Design the frame that carries one side's motor, gears and wing hinge in a flapping-wing robot, and swings ±20° for steering. Datum: pivot axis, z = 0 at the top of the frame's roof, x outward, y back.

- Pivot pin 2 mm, supported at z = −21 and −4.3.
- Two crank shafts at (16.5, ±10.8) and a gear pin at (7.08, −1.38), all 2 mm. Each runs in a 6 x 2.5 bearing above and a 5 x 2.5 below. Gear hubs start at z = 1 on the cranks and −2 on the gear pin.
- Motor, 14 mm diameter, hanging at (5.65, 8.78) from z = −6.5: 13 mm base for the first 2.6 mm, 5 mm spigot, four M2 on a 9 mm circle.
- Wing hinge pin, 3 mm, at (36, 0): 80 N along x at z = 10, reversing at 20 Hz. Two rods at that height return it to the crank shafts, 40 N each.
- Steering pin, 2 mm, pointing down at (10, 0) to z = −25: 20 N.

The opposite frame pivots 12 mm away and must mirror this one's swing. 400 a year; no mould money.

With no mould, I sinter the frame in PA12 and ream all centres in one jig, so gear mesh doesn't depend on print accuracy.

The hinge load sets the structure. Two walls, 2 mm thick, run from the hinge boss to the crank bosses under a 1 mm roof; a third closes the box between the cranks. With their gussets the walls are 11.9 mm high at the hinge. They run 29° off the load and see the most where the gussets end, 10 mm in: about 21 MPa, roof not counted. The boss is 12.7 mm long: between its lead-ins the pin's edge pressure is then about 16 MPa, where a 6 mm boss would give 56.

Bearing seats are 5.97 and 4.97 mm, for a press fit. The motor hangs under a 2 mm plate; its reamed 5.02 mm pilot sets the mesh and the screws only clamp.

Round the pivot sit four module 1 teeth on a 6 mm pitch radius, with milled flanks. They stand a quarter pitch off centre, so the same part turned half round meshes with itself and serves both sides.

The model, in CadQuery:

```python
"""Gear frame. Origin on the dihedral pivot, level with the top of the roof; the hinge boss stands 3 mm higher. The left frame is the right one turned half round."""

import math
import cadquery as cq

PIVOT_X = 6  # dihedral pivots
HINGE = (36, 0)  # wing hinge, from the dihedral pivot
LEAD_IN = 0.3
SMALL_LEAD = 0.2
WALL = 1.2
PRESS_D = 1.97
CLOSE_D = 2.02
HINGE_SEAT_D = 2.98
KEEL_SEAT = 5.5
UPPER_BEARING = dict(d=6, seat=5.97, shield=5, inner=3.2)  # MR62ZZ
LOWER_BEARING = dict(d=5, seat=4.97, shield=4.2, inner=2.8)  # MR52ZZ
BEARING_WIDTH = 2.5
SHOULDER_D = 4.4
END_PLAY = 0.1
FAST_MODULE, PINION_TEETH, WHEEL_TEETH = 0.3, 12, 56
SLOW_MODULE, IDLER_TEETH, CRANK_TEETH = 0.4, 12, 54
SHIFT = 0.3
WHEEL_SWELL = 0.06  # room between the first stage's centres for the nylon wheel to swell
SECTOR_MODULE, SECTOR_TEETH, SECTOR_ADDENDUM, SECTOR_BACKLASH, SECTOR_KEPT = 1, 12, 0.95, 0.02, 4  # milled flanks, with half a degree of play
CRANK_X, IDLER_BEARING, MOTOR_BEARING = 16.5, 135, 98
WHEEL_Z = -1.5
CRANK_Z = 1.5
GEAR_HUB_RISE = 0.5
BEARING_WALL, KNUCKLE_D, KEEL_D, SKIN = 1, 5.2, 4.4, 0.8
HINGE_BOSS_D, HINGE_RISE, HINGE_GUSSET, FRAME_WEB, FRAME_TOP = 7, 3, 10, 2, 1  # for 40 N in each rod at 20 Hz
HINGE_BOSS_Z, CRANK_BOSS_Z, IDLER_BOSS_Z, DECK_Z = -9.7, -12.4, -9.4, -4.5
IDLER_FLOOR_Z, CLIP_WINDOW, BRACE_Z = -8.6, 2, -16
KNUCKLE_Z, SECTOR_Z, KEEL_Z, KEEL = -20.8, (-20, -14.5), -22.5, (10, 0)
MOTOR_PLATE, MOTOR_PILOT, MOTOR_PCD, M2_CLEAR = 2, 5.02, 9, 2.4  # four M2 on the 9 mm motor circle; the reamed pilot alone sets the mesh
MOTOR_PLATE_D = 14.8  # wider than the bell: knocked past its swing, the right frame stops on this plate, not on the turning bell
BELL_GAP = 0.6
MOTOR_D = 14
MOTOR_BASE = 2.6
GUSSET_T = 1.6


def polar(start, length, angle):
    return start[0] + length * math.cos(math.radians(angle)), start[1] + length * math.sin(math.radians(angle))


def heading(a, b):
    return math.degrees(math.atan2(b[1] - a[1], b[0] - a[0]))


CRANKS = [(CRANK_X, hand * SLOW_MODULE * CRANK_TEETH / 2) for hand in (-1, 1)]
IDLER = polar(CRANKS[0], SLOW_MODULE * ((CRANK_TEETH + IDLER_TEETH) / 2 + SHIFT), IDLER_BEARING)
MOTOR = polar(IDLER, FAST_MODULE * (WHEEL_TEETH + PINION_TEETH) / 2 + WHEEL_SWELL, MOTOR_BEARING)
MOTOR_SCREWS = [polar((0, 0), MOTOR_PCD / 2, 45 + 90 * k) for k in range(4)]
MOTOR_Z = DECK_Z - MOTOR_PLATE
IDLER_SEAT_Z, CRANK_SEAT_Z = (z - GEAR_HUB_RISE - END_PLAY for z in (WHEEL_Z, CRANK_Z))
SECTOR_PITCH = 360 / SECTOR_TEETH
SECTOR_PHASE = 180 + SECTOR_PITCH / 4 - SECTOR_PITCH * SECTOR_KEPT / 2  # a quarter pitch off, so that two like sectors mesh


def post(d, z0, z1, at=(0, 0)):
    return cq.Workplane("XY", origin=(*at, z0)).circle(d / 2).extrude(z1 - z0)


def turned(profile, at):
    """A round tool about the upright axis through at, from (radius, z) points."""
    return cq.Workplane("XZ", origin=(*at, 0)).polyline(profile).close().revolve(360, (0, 0), (0, 1))


def bore(d, z0, z1, at=(0, 0), lead=LEAD_IN):
    """An upright hole with a lead-in at both mouths."""
    r = d / 2
    return turned([(0, z0), (r + lead, z0), (r, z0 + lead), (r, z1 - lead), (r + lead, z1), (0, z1)], at)


def seat(d, depth, z, at, into=-1, lead=SMALL_LEAD):
    """A blind hole with a lead-in, whose floor is the stop for what goes in."""
    r = d / 2
    # The tool also clears the way in, as far outside the mouth as the hole is deep
    profile = [(0, depth), (r, depth), (r, lead), (r + lead, 0), (r + lead, -depth), (0, -depth)]
    return turned([(x, z + into * y) for x, y in profile], at)


def bar(a, b, width, z0, z1):
    """An upright rib with round ends from a to b."""
    middle = ((a[0] + b[0]) / 2, (a[1] + b[1]) / 2, z0)
    return cq.Workplane("XY", origin=middle).slot2D(math.dist(a, b) + width, width, heading(a, b)).extrude(z1 - z0)


def web(a, b, levels_a, levels_b, thick=WALL):
    """An upright wall from a to b, whose lower and upper edges may slope."""
    along = cq.Vector(b[0] - a[0], b[1] - a[1], 0)
    side = cq.Plane(origin=(*a, 0), xDir=along, normal=along.cross(cq.Vector(0, 0, 1)))
    return (
        cq.Workplane(side)
        .polyline([(0, levels_a[0]), (along.Length, levels_b[0]), (along.Length, levels_b[1]), (0, levels_a[1])])
        .close()
        .extrude(thick / 2, both=True)
    )


def gear(module, teeth, z, backlash, phase, addendum):
    """The outline of a 20 degree involute gear, with a tooth at the angle phase."""
    pitch, pressure = module * teeth / 2, math.radians(20)
    base, tip, root = pitch * math.cos(pressure), pitch + module * addendum, pitch - module * 1.25
    thickness = module * math.pi / 2 - backlash

    def flank(r, middle, hand):
        roll = math.acos(min(base / r, 1))
        return polar((0, 0), r, middle + hand * math.degrees(thickness / 2 / pitch + math.tan(pressure) - pressure - math.tan(roll) + roll))

    half = (base + tip) / 2
    outline = cq.Workplane("XY", origin=(0, 0, z)).moveTo(*flank(base, phase, -1))
    for k in range(teeth):
        middle = phase + k * 360 / teeth
        outline = (
            outline.threePointArc(flank(half, middle, -1), flank(tip, middle, -1))
            .lineTo(*flank(tip, middle, 1))
            .threePointArc(flank(half, middle, 1), flank(base, middle, 1))
            .threePointArc(polar((0, 0), root, middle + 180 / teeth), flank(base, middle + 360 / teeth, -1))
        )
    return outline.close()


shafts = [(IDLER, IDLER_BOSS_Z, IDLER_SEAT_Z), *((crank, CRANK_BOSS_Z, CRANK_SEAT_Z) for crank in CRANKS)]
bell = MOTOR_Z - MOTOR_BASE - BELL_GAP

kept = (
    cq.Workplane("XY", origin=(0, 0, SECTOR_Z[0]))
    .polyline([(0, 0), *(polar((0, 0), 2 * PIVOT_X, SECTOR_PHASE + (k - 0.5) * SECTOR_PITCH) for k in range(SECTOR_KEPT + 1))])
    .close()
    .extrude(SECTOR_Z[1] - SECTOR_Z[0])
)
frame = (
    gear(SECTOR_MODULE, SECTOR_TEETH, SECTOR_Z[0], SECTOR_BACKLASH, SECTOR_PHASE, SECTOR_ADDENDUM)
    .extrude(SECTOR_Z[1] - SECTOR_Z[0])
    .intersect(kept)
    .union(post(KNUCKLE_D, KNUCKLE_Z, DECK_Z))
    .union(post(HINGE_BOSS_D, HINGE_BOSS_Z, HINGE_RISE, HINGE))
    .union(post(KEEL_D, KEEL_Z, CRANK_BOSS_Z, KEEL))
    .union(post(MOTOR_PLATE_D, MOTOR_Z, DECK_Z, MOTOR))
)
for at, low, high in shafts:
    frame = frame.union(post(LOWER_BEARING["d"] + 2 * BEARING_WALL, low, high, at))
    frame = frame.union(post(UPPER_BEARING["d"] + 2 * BEARING_WALL, high - BEARING_WIDTH - BEARING_WALL, high, at))

# Two walls, their gussets and a roof take the hinge pin's moment to the cranks
for hand, crank in zip((-1, 1), CRANKS):
    inner, outer = (crank[0], crank[1] + hand * WALL), (HINGE[0], hand * WALL)
    frame = frame.union(web(inner, outer, (CRANK_BOSS_Z, 0), (HINGE_BOSS_Z + SKIN, 0), FRAME_WEB))
    frame = frame.union(web(polar(outer, HINGE_GUSSET, heading(outer, inner)), outer, (-FRAME_TOP, 0), (-FRAME_TOP, HINGE_RISE), FRAME_WEB))
frame = frame.union(cq.Workplane("XY").polyline([CRANKS[0], HINGE, CRANKS[1]]).close().extrude(-FRAME_TOP))

# A third wall shuts that box under the roof's edge, and keeps the crank gears in mesh
frame = (
    frame.union(web(*((x + GUSSET_T / 2, y) for x, y in CRANKS), (CRANK_BOSS_Z, 0), (CRANK_BOSS_Z, 0), GUSSET_T))
    .union(web(IDLER, CRANKS[0], (IDLER_FLOOR_Z, DECK_Z), (IDLER_FLOOR_Z, DECK_Z)))
    .union(web((0, 0), CRANKS[0], (BRACE_Z, DECK_Z), (CRANK_BOSS_Z + BEARING_WALL, DECK_Z)))
    .union(web((0, 0), KEEL, (KNUCKLE_Z, DECK_Z), (KNUCKLE_Z, DECK_Z)))
    .union(web(KEEL, (CRANK_X, 0), (KNUCKLE_Z, DECK_Z), (CRANK_BOSS_Z, DECK_Z)))
    .union(web(KEEL, CRANKS[1], (KNUCKLE_Z, bell), (bell - SKIN, bell), SKIN))  # keeps the phase wires off the motor's bell
)
for end in ((0, 0), IDLER, CRANKS[1]):
    frame = frame.union(bar(MOTOR, end, KEEL_D, MOTOR_Z, DECK_Z))

# Reamed: two through bores for the pivot and hinge pins, then seats, each with a floor or shoulder
frame = (
    frame.cut(bore(CLOSE_D, KNUCKLE_Z, DECK_Z))
    .cut(bore(HINGE_SEAT_D, HINGE_BOSS_Z, HINGE_RISE, HINGE, lead=SMALL_LEAD))
    .cut(seat(PRESS_D, KEEL_SEAT, KEEL_Z, KEEL, into=1))
)
for at, low, high in shafts:
    frame = frame.cut(post(SHOULDER_D, low, high, at))
    frame = frame.cut(seat(UPPER_BEARING["seat"], BEARING_WIDTH, high, at))
for crank in CRANKS:
    frame = frame.cut(seat(LOWER_BEARING["seat"], BEARING_WIDTH, CRANK_BOSS_Z, crank, into=1))
step = IDLER_SEAT_Z - BEARING_WIDTH
frame = frame.cut(seat(LOWER_BEARING["seat"], step - IDLER_FLOOR_Z, step, IDLER))
clip_way = (  # the way in for the gear pin's clip
    cq.Workplane("XY", origin=(IDLER[0], IDLER[1] - SHOULDER_D, IDLER_FLOOR_Z))
    .slot2D(3 * SHOULDER_D, SHOULDER_D, 90)
    .extrude(-CLIP_WINDOW)
)
frame = frame.cut(clip_way)

# Motor face, and room for its base and bell
frame = frame.cut(bore(MOTOR_PILOT, MOTOR_Z, DECK_Z, MOTOR, lead=SMALL_LEAD))
for x, y in MOTOR_SCREWS:
    frame = frame.cut(post(M2_CLEAR, MOTOR_Z, DECK_Z, (MOTOR[0] + x, MOTOR[1] + y)))
frame = frame.cut(post(MOTOR_D - 2 * SMALL_LEAD, IDLER_FLOOR_Z, MOTOR_Z, MOTOR))
frame = frame.cut(post(MOTOR_D + 1, KNUCKLE_Z, IDLER_FLOOR_Z, MOTOR))

result = frame
```
